A robot's cable harness, 48 mm thick, runs up the outside of its swinging lower arm and must be held at two heights, clear of a gas strut that moves behind it. From the shoulder axis, with x forward, z up the arm and y across, three posts of 22 mm diameter for M8 screws end at y = −256, at (x, z) = (−26, 836), (22, 836) and (−58, 650); saddle clamps with two M4 screws 62 mm apart sit crosswise at x = 0, z = 335 and 785, and the strut reaches out to y = −226. Fast moves pull on each clamp with up to 100 N in any direction, in dust and splashes, and 400 supports are made a year.

The lower clamp hangs 315 mm below the nearest post, so stiffness decides the shape. I use 4 mm S355 sheet, with a flat face 94 mm wide and 602 mm long, cut by laser, with one long edge bent through 90°.

Flat, the strip would give about 10 mm under 100 N at the lower clamp. The flange, 28 mm deep overall, cuts this to an estimated 1 to 2 mm, with some 41 MPa at its edge. Bending makes 0.33 mm of that, and twist 0.4 mm, because the pull acts 52 mm beside the flange; the rest is give at the posts, the lowest of which holds only an ear. The flange points toward the arm, away from the harness, and its tip at y = −232 stays outside the strut's reach, with 6 mm to spare for that give.

A small ear on the rear edge reaches the third post. The three screw holes are 9 mm. The clamps' M4 threads are tapped straight into the sheet, a full diameter deep, and black powder coat finishes it.

The model, in CadQuery:

```python
"""Harness support."""

import cadquery as cq

CLEARANCE = {3: 3.4, 4: 4.5, 5: 5.5, 6: 6.6, 8: 9, 10: 11, 12: 13.5, 16: 17.5}  # ISO 273 medium
CLAMP_PITCH = 62
BRACKET_T = 4
POSTS = [(-26, 836), (22, 836), (-58, 650)]
SUPPORT_Y = -256
SUPPORT = [(-48, 250), (46, 250), (46, 852), (-48, 852), (-48, 700), (-70, 662), (-70, 638), (-48, 600)]
SUPPORT_CLAMPS = [(x, z) for z in (335, 785) for x in (-CLAMP_PITCH / 2, CLAMP_PITCH / 2)]

t, r = BRACKET_T, 4
home = cq.Workplane("XZ", origin=(0, SUPPORT_Y, 0))

plate = (
    home.polyline(SUPPORT).close().extrude(t)
    .edges("|Y").edges("<Z or >Z").edges("<X").fillet(5)
    .edges("|Y").edges("<X").fillet(8)
    .edges("|Y").edges(cq.selectors.BoxSelector((-49, -261, 599), (-47, -255, 701))).fillet(14)
)

# The flange along the plate's straight edge
edge_x, z0 = SUPPORT[1]
width = SUPPORT[2][1] - z0
face_y = SUPPORT_Y - t
top = r + t + 20
flange = (
    cq.Workplane("XY", origin=(edge_x, face_y, z0))
    .moveTo(-t, 0)
    .lineTo(0, 0)
    .tangentArcPoint((r + t, r + t), relative=False)
    .lineTo(r + t, top)
    .lineTo(r, top)
    .lineTo(r, r + t)
    .tangentArcPoint((0, t), relative=False)
    .lineTo(-t, t)
    .close()
    .extrude(width)
)

bolt_holes = home.pushPoints(POSTS).circle(CLEARANCE[8] / 2).extrude(t)
clamp_holes = home.pushPoints(SUPPORT_CLAMPS).circle(4 / 2).extrude(t)

result = plate.union(flange).cut(bolt_holes).cut(clamp_holes)
```
